Where each arm of an outdoor drone enters the hub's side wall, a gap of up to 3 mm stays open round it and would let in rain and grass. Design the piece that covers this gap. The arm is an octagon 38 mm wide and 46 mm high: its side flats are 22 mm high, its top and bottom flats 16 mm wide, its corners rounded to 4 mm. The hub's face is at least 66 mm wide and reaches from 28 mm above the arm's axis to 27 mm below it. It leans 1° from square to the arm, its lower edge inward. The piece goes on from the arm's hub end before the arm is fitted, must stay in place through vibration and come off for repairs. It carries no load. Yearly need: 3,600, for use from -10 to 40 °C.

A soft ring that grips the arm and butts against the hub does this without fasteners. EPDM stands sun, rain and frost, and a simple shut mould presses it.

The bore follows the arm's octagon, 0.4 mm smaller on every side at the hub end and 0.55 mm at the other. This stretch holds the collar in place, and the difference is draft for the core.

Outside it is round, 58 mm across. The arm's corners reach about 24 mm from the axis and the gap adds up to 3 mm, so the 29 mm radius still covers the gap all round. It overhangs the hub's face by 1 mm at the top and 2 mm at the bottom, both clear of the gap. The length of 14 mm gives the grip enough arm to hold the collar flat on the hub. Pushed home, it tips by the face's 1°, which shifts the ends of the bore by only 7 x tan 1° = 0.12 mm, well within the 0.4 mm of grip. The outer edge is bevelled, and 36 shallow grooves run along the rim, open at the bevelled end so that they leave the mould.

CAD program (CadQuery, mm):

```python
"""Root collar."""

import cadquery as cq

ARM_SECTION = [(19, -11), (19, 11), (8, 23), (-8, 23), (-19, 11), (-19, -11), (-8, -23), (8, -23)]
ARM_CORNER = 4
COLLAR_D, COLLAR_LENGTH, COLLAR_GROOVES, COLLAR_GRIP = 58, 14, 36, 0.4


def inset(points, by):
    """An anticlockwise outline with every side moved inward."""
    moved = []
    for before, at, after in zip(points[-1:] + points[:-1], points, points[1:] + points[:1]):
        a, b = ((cq.Vector(q) - cq.Vector(p)).normalized() for p, q in ((before, at), (at, after)))
        scale = by / (1 + a.dot(b))
        moved.append((at[0] - (a.y + b.y) * scale, at[1] + (a.x + b.x) * scale))
    return moved


def outline(points, corner, by):
    """A sketch through points with rounded corners, moved inward by by."""
    moved = inset(points, by)
    return cq.Sketch().polygon(moved + moved[:1]).vertices().fillet(corner - by)


radius = COLLAR_D / 2
groove = (
    cq.Workplane("XY", origin=(radius + 0.4, 0, 2.5))
    .rect(3.2, 1.8)
    .workplane(offset=COLLAR_LENGTH - 2.5)
    .rect(3.6, 2.2)
    .loft(ruled=True)
)
grooves = (
    cq.Workplane("XY")
    .polarArray(0, 0, 360, COLLAR_GROOVES)
    .eachpoint(lambda loc: groove.val().moved(loc))
)
arm = (
    cq.Workplane("XY")
    .placeSketch(
        outline(ARM_SECTION, ARM_CORNER, COLLAR_GRIP),
        outline(ARM_SECTION, ARM_CORNER, COLLAR_GRIP + 0.15).moved(cq.Location(cq.Vector(0, 0, COLLAR_LENGTH))),
    )
    .loft(ruled=True)
)
collar = (
    cq.Workplane("XZ")
    .polyline([(0, 0), (radius, 0), (radius - 0.3, COLLAR_LENGTH - 1.5), (radius - 1.8, COLLAR_LENGTH), (0, COLLAR_LENGTH)])
    .close()
    .revolve(360, (0, 0, 0), (0, 1, 0))
    .cut(grooves)
    .cut(arm)
)

result = collar
```
